- A fixing point on thin-walled steel tube, used in two places on one machine.
- Place one: on a 120 mm wide column with a 5 mm wall, 20 mm off its middle. The foot of a platform strut, 250 x 70 x 10 mm, bolts on upright. It brings about 3.4 kN down and 3.1 kN inward.
- Place two: on a beam 180 mm high with a 4 mm wall. A 3 kg electrical unit bolts on level; its base is 8 mm thick.
- Both have two holes for M10 bolts, 200 mm apart. The bolts are 20 mm long.
- The back of the tube cannot be reached with a spanner.
- 60 a year.

A 5 mm wall gives M10 barely three threads, and no nut can be held inside. So the thread goes into a pad of S235 welded to the outside.

The bolts set the thickness. Through the 8 mm base, 12 mm of bolt enters the pad; through the strut's foot, 10 mm. At 15 mm thick, neither bolt reaches the tube's wall, and both have at least one diameter of thread.

The strut's 3.4 kN is shared by two bolts, about 29 MPa in shear. Its inward push goes straight through the pad into the column.

A length of 250 mm leaves 25 mm beyond each hole. The width of 60 mm just keeps the pad on the column's flat, short of the rounded corner. One laser-cut rectangle with two tapped holes serves both places.

The part in CadQuery (millimetres):

```python
"""Column pad."""

import cadquery as cq

PAD_T = 15

result = (
    cq.Workplane("XY")
    .rect(250, 60)
    .extrude(-PAD_T)
    .pushPoints([(-100, 0), (100, 0)])
    .circle(10 / 2)
    .cutThruAll()
)
```
